- Carries charging current from a dock's plug into a robotic mower, 2.3 A at 26 V.
- Datum: fixing hole on the flat underside of a plastic holder; y toward the mower's nose, z up.
- At the datum: a pilot for a 2.9 mm screw, with a 7 mm washer and a ring terminal whose barrel points to −y. Guide ribs stand 12.4 mm apart, y −5 to 5.
- The plug slides in along −y. Its contact face lies at z −8 and must be touched near y 23.
- A sill at y 35.5 to 40.5, top at z −4.5, can support the free end. The holder is open above it, 13.6 mm wide, so that the end can rise.
- Wet grass and dew; docked several times a day.
- 40,000 a year.

The part is conductor and spring in one, so I take phosphor bronze strip, 0.5 × 12 mm, nickel plated against the wet.

From the screw the leaf runs level, drops at 30 degrees to its lowest point, z −9.1 at y 23, then rises at 25 degrees to a level tip on the sill. The rising part is the ramp that the plug slides under. The plug lifts the leaf by 1.1 mm. With about 16 mm free beyond the holder's flat, that gives roughly 10 N, and 10 × 16 / 0.5 mm³ = 320 MPa at the first bend, which spring-hard bronze bears.

The 12 mm width fits between the guide ribs, so one screw is enough to keep it straight. The inside bend radius is 2 mm, four times the thickness. A progressive die pierces, notches, bends three times and cuts off.

The model, in build123d:

```python
"""Charge contact. A leaf that the dock's plug presses up; its screw is at the origin, its top face at z = 0."""

import math
from build123d import *

DRAFT = 0.6  # usual draft of moulded faces, degrees
SMALL_CLEAR = 3.2
CONTACT_WIDTH, CONTACT_T, CONTACT_R = 12, 0.5, 2
CONTACT_RUNS, CONTACT_BENDS, CONTACT_TAIL = (14, 16, 10, 6), (-30, 55, -25), 7  # straights and bends from the tail


def lean(height, angle=DRAFT):
    """How far a drafted face moves over that height."""
    return abs(height) * math.tan(math.radians(angle))


def plan(points, radius=0.0, grow=0.0):
    """A polygon with rounded corners, as a sketch; grow moves its edge outward."""
    with BuildSketch() as sketch:
        turn = sum(a[0] * b[1] - a[1] * b[0] for a, b in zip(points, [*points[1:], points[0]]))
        Polygon(*(points if turn > 0 else points[::-1]), align=None)
        if radius:
            fillet(sketch.vertices(), radius)
        if grow:
            offset(amount=grow, kind=Kind.INTERSECTION)
    return sketch.sketch


def turned(profile):
    """A body of revolution about z from (radius, z) corners."""
    with BuildPart() as body:
        revolve(Plane.XZ * plan(profile), Axis.Z)
    return body.part


def pegs(d, z0, z1, at=((0, 0),), angle=DRAFT, lead=0.0):
    """Round bosses or core pins, d across at z0 and narrowing toward z1; lead flares the end at z0 (a hole's lead-in)."""
    mouth = [(d / 2 + lead, z0), (d / 2, z0 + math.copysign(lead, z1 - z0))] if lead else [(d / 2, z0)]
    peg = turned([(0, z0), *mouth, (d / 2 - lean(z1 - z0, angle), z1), (0, z1)])
    return [Pos(*place) * peg for place in at]


def bores(d, z0, z1, at=((0, 0),), lead=0.0):
    """Seats and short holes without draft."""
    return pegs(d, z0, z1, at, 0, lead)


def cut(*tools):
    add([solid for tool in tools for solid in (tool if isinstance(tool, list) else tool.solids())], mode=Mode.SUBTRACT)


def contact_path():
    """Middle line of a charging contact, from its tail."""
    with BuildLine() as line:
        path = Line((-CONTACT_TAIL, -CONTACT_T / 2), (CONTACT_RUNS[0] - CONTACT_TAIL, -CONTACT_T / 2))
        for run, angle in zip(CONTACT_RUNS[1:], CONTACT_BENDS):
            bend = JernArc(path @ 1, path % 1, CONTACT_R + CONTACT_T / 2, angle)
            path = Line(bend @ 1, bend @ 1 + (bend % 1) * run)
    return line.line


with BuildPart() as contact:
    with BuildSketch(Plane.YZ):
        trace(contact_path().edges(), CONTACT_T)
    extrude(amount=CONTACT_WIDTH / 2, both=True)
    cut(bores(SMALL_CLEAR, -1, 1))

result = contact.part
```
